- Needed: 600 a year, to push and steer a 110 kg trolley indoors by hand.
- Datum: the top of two round foot plates, centres 264 mm apart. On each, four screw heads leave a clear circle of 15 mm radius round the centre.
- The instrument's head rises 60 mm in front of the feet's centres. Hands need at least 100 mm behind it.
- The grip should lie 220 to 320 mm above the plates, which is 900 to 1,000 mm above the floor.
- A screen swings overhead; its lowest edge is 333 mm above the plates.
- Load: 400 N push or pull at the grip, when the wheels meet a 10 mm sill.

A single bent tube gives two legs and a grip with no joint under the hand. I use S235 tube of 22 x 2 mm, which fits the palm and stays inside the circle of screw heads.

The legs rise 198 mm, lean back 31° above the horizontal and end in a cross grip 126 mm behind the feet. The grip's axis is 274 mm up, so its top at 285 mm passes well under the screen. Hands have 175 mm behind the head.

With 400 N on two legs, each foot sees 200 × 274 = 54,800 N mm. The tube's section modulus is 577 mm³, so the stress is 95 MPa against a yield of 235 MPa.

All four bends have a centre-line radius of 33 mm, one and a half diameters, so one bending tool makes them. A straight of 198 mm remains between the grip's corners for two hands.

CAD program (build123d, mm):

```python
"""Handle."""

import math
from build123d import *

DECK_Z = 678
HANDLE_D, HANDLE_WALL, HANDLE_BEND = 22, 2, 33  # the grip's corners are bent at 1.5 diameters
HANDLE_X, HANDLE_Y, KNEE_Z, GRIP_Y, HANDLE_RISE = 132, 530, 880, 656, 31
FOOT_T = 4
KNEE, GRIP_REACH = KNEE_Z - DECK_Z - FOOT_T, GRIP_Y - HANDLE_Y
HANDLE_LINE = [(s * HANDLE_X, y, z) for s in (1, -1) for y, z in [(0, 0), (0, KNEE), (GRIP_REACH, KNEE + GRIP_REACH * math.tan(math.radians(HANDLE_RISE)))][::s]]
CUT = Mode.SUBTRACT


def bent_tube(points, d, wall, radius):
    with BuildLine(mode=Mode.PRIVATE) as path:
        FilletPolyline(*points, radius=radius)
    with BuildSketch(Plane(points[0], z_dir=Vector(points[1]) - Vector(points[0])), mode=Mode.PRIVATE) as section:
        Circle(d / 2)
        if wall:
            Circle(d / 2 - wall, mode=CUT)
    sweep(section.sketch, path.wire())


with BuildPart() as p:
    bent_tube(HANDLE_LINE, HANDLE_D, HANDLE_WALL, HANDLE_BEND)

result = p.part
```
